The hood on top of a cleanroom cabinet is open above, and this part covers it. Technicians take it off to reach the fan and electronics.

Datum: the inner face of the hood's front wall, at the middle of its width.

- The opening is 997 mm wide and runs 548.5 mm back, to the hood's rear edge
- It rests on ledges 25 mm deep along front and rear, 1.5 mm below the top of the side walls; the sides have no ledge
- Each ledge has four M4 clinch nuts, at x ±150 and ±450; the front row lies 14.5 mm back, the rear row 534.5 mm
- Top flush with the walls
- A gas pipe, 14 mm in diameter, rises at x 340, 535 mm back. Its coupling above measures 16.2 mm over the corners, and stays connected when the cover comes off
- Two wall brackets, 30 mm wide, at x ±405, reach 25 mm forward from the rear edge and stay bolted to the wall
- One person lifts it from a step
- Wiped with the rest of the hood
- 120 a year, in a sheet-metal shop

A flat sheet of 304, 1.5 mm thick, fills the depth of the ledges and so ends flush with the hood's walls. At 996 mm wide it has 0.5 mm of play on each side. It weighs about 0.996 x 0.548 x 0.0015 x 7900 = 6.5 kg, which one person can lift. A plain sheet gives nothing to lift it by: it lies flush, and the gaps at front and sides are only 0.5 mm. So it has two holes of 6.4 mm at x ±300, 275 mm back, in line with its centre of mass, so that it hangs level. M5 clinch nuts, hardened to bite into 304, are pressed in from below; two knobs with M5 x 10 studs are screwed in for lifting, and M5 x 6 button screws close the holes the rest of the time.

Front and rear edges lie on the ledges and take eight M4 screws. The side edges span about 500 mm with nothing under them, so each is folded down by 15 mm to keep it straight. These skirts stop 3 mm short of the ledges, and small reliefs at their ends let the sheet bend cleanly.

Everything that stays in place is passed by notches open to the rear, so the lid lifts up and comes away forward. The pipe's notch is 18 mm wide and clears the coupling's corners as well. Those for the brackets are 40 mm wide and 27 mm deep, 5 mm clear at each side and 2 mm in front.

Laser cutting, two bends and two clinch nuts suit 120 a year; the sheet is polished like the hood.

The model, in build123d:

```python
"""Lid. Its top lies on z = 0, and y = 0 is 48.5 behind the inner face of the hood's front wall."""

from build123d import *

SHEET = 1.5
CORNER = 3  # radius of laser-cut corners
CLEAR = {3: 3.4, 4: 4.5, 5: 5.5, 6: 6.6, 8: 9}
CLINCH_HOLE = {4: 5.4, 5: 6.4}
WIDTH = 1000
DEPTH = 500
HALF = WIDTH / 2
INNER = HALF - SHEET
ANCHOR_W = 30
ANCHOR_FOOT = 25
ANCHOR_TOP_X = 405
OVERHANG = 50  # the hood's outer face stands so far before y = 0
FACE_IN = SHEET - OVERHANG  # inner side of the hood's face
LEDGE = 25
LID_SKIRT = 15
LID_PLAY = 0.5
LID_RELIEF = (5, 2)
LID_SCREWS = [(x, y) for y in (-34, 486) for x in (-450, -150, 150, 450)]
LID_KNOBS = [(x, FACE_IN + 275) for x in (-300, 300)]  # for lifting, in line with the centre of mass
LID_NOTCH, RISER_NOTCH = (ANCHOR_W + 10, 2 * ANCHOR_FOOT + 4), 18
RISER_X = 340
RISER_HEX = (24, 25)
RISER_Y = DEPTH - SHEET - RISER_HEX[0] / 2
UP = (0, 0, 1)
CUT = Mode.SUBTRACT


def outline(*corners):
    """A polygon; a corner (u, v, r) is rounded, or chamfered where r is negative."""
    with BuildSketch(mode=Mode.PRIVATE) as shape:
        points = [corner[:2] for corner in corners]
        turn = sum(a[0] * b[1] - b[0] * a[1] for a, b in zip(points, points[1:] + points[:1]))
        Polygon(*(points if turn > 0 else points[::-1]), align=None)
        for corner in corners:
            if len(corner) == 3:
                (fillet if corner[2] > 0 else chamfer)(shape.vertices().sort_by_distance(corner[:2])[0], abs(corner[2]))
    return shape.sketch


def folded(*points, t=SHEET):
    """The section of a sheet with square bends. One face runs through the points, and the metal lies on its left."""
    points = [Vector(p) for p in points]
    lefts = [Vector(UP).cross(b - a).normalized() for a, b in zip(points, points[1:])]
    near, far = [(points[0],)], [(points[0] + lefts[0] * t,)]
    for point, before, after in zip(points[1:], lefts, lefts[1:]):
        outside = before.cross(after).Z > 0
        near.append((point, 2 * t if outside else t))
        far.append((point + (before + after) * t, t if outside else 2 * t))
    near.append((points[-1],))
    far.append((points[-1] + lefts[-1] * t,))
    return outline(*[(p.X, p.Y, *radius) for p, *radius in near + far[::-1]])


def window(x0, x1, y0, y1, r=CORNER):
    return outline((x0, y0, r), (x1, y0, r), (x1, y1, r), (x0, y1, r))


def block(x0, x1, y0, y1, z0, z1):
    return Solid.make_box(abs(x1 - x0), y1 - y0, z1 - z0, Plane((min(x0, x1), y0, z0)))


half, front, (deep, wide) = INNER - LID_PLAY, FACE_IN + LID_PLAY, LID_RELIEF
skirt = (FACE_IN + LEDGE + 3, DEPTH - LEDGE - 3)
with BuildPart() as lid:
    extrude(Plane.XZ.offset(-skirt[1]) * folded((half, -LID_SKIRT), (half, 0), (-half, 0), (-half, -LID_SKIRT)), amount=skirt[1] - skirt[0])
    extrude(window(-half, half, front, skirt[0] - wide, wide), amount=-SHEET)
    extrude(window(-half, half, skirt[1] + wide, DEPTH, wide), amount=-SHEET)
    add(block(deep - half, half - deep, skirt[0] - wide, skirt[1] + wide, -SHEET, 0))
    with BuildSketch():
        with Locations((-ANCHOR_TOP_X, DEPTH), (ANCHOR_TOP_X, DEPTH)):
            RectangleRounded(*LID_NOTCH, CORNER)
        with Locations((RISER_X, DEPTH)):  # open, so that the lid comes off with the gas connected
            SlotCenterToCenter(2 * (DEPTH - RISER_Y), RISER_NOTCH, rotation=90)
    extrude(amount=-SHEET, mode=CUT)
    with Locations(*LID_SCREWS):
        Hole(CLEAR[4] / 2)
    with Locations(*LID_KNOBS):
        Hole(CLINCH_HOLE[5] / 2)

result = lid.part
```
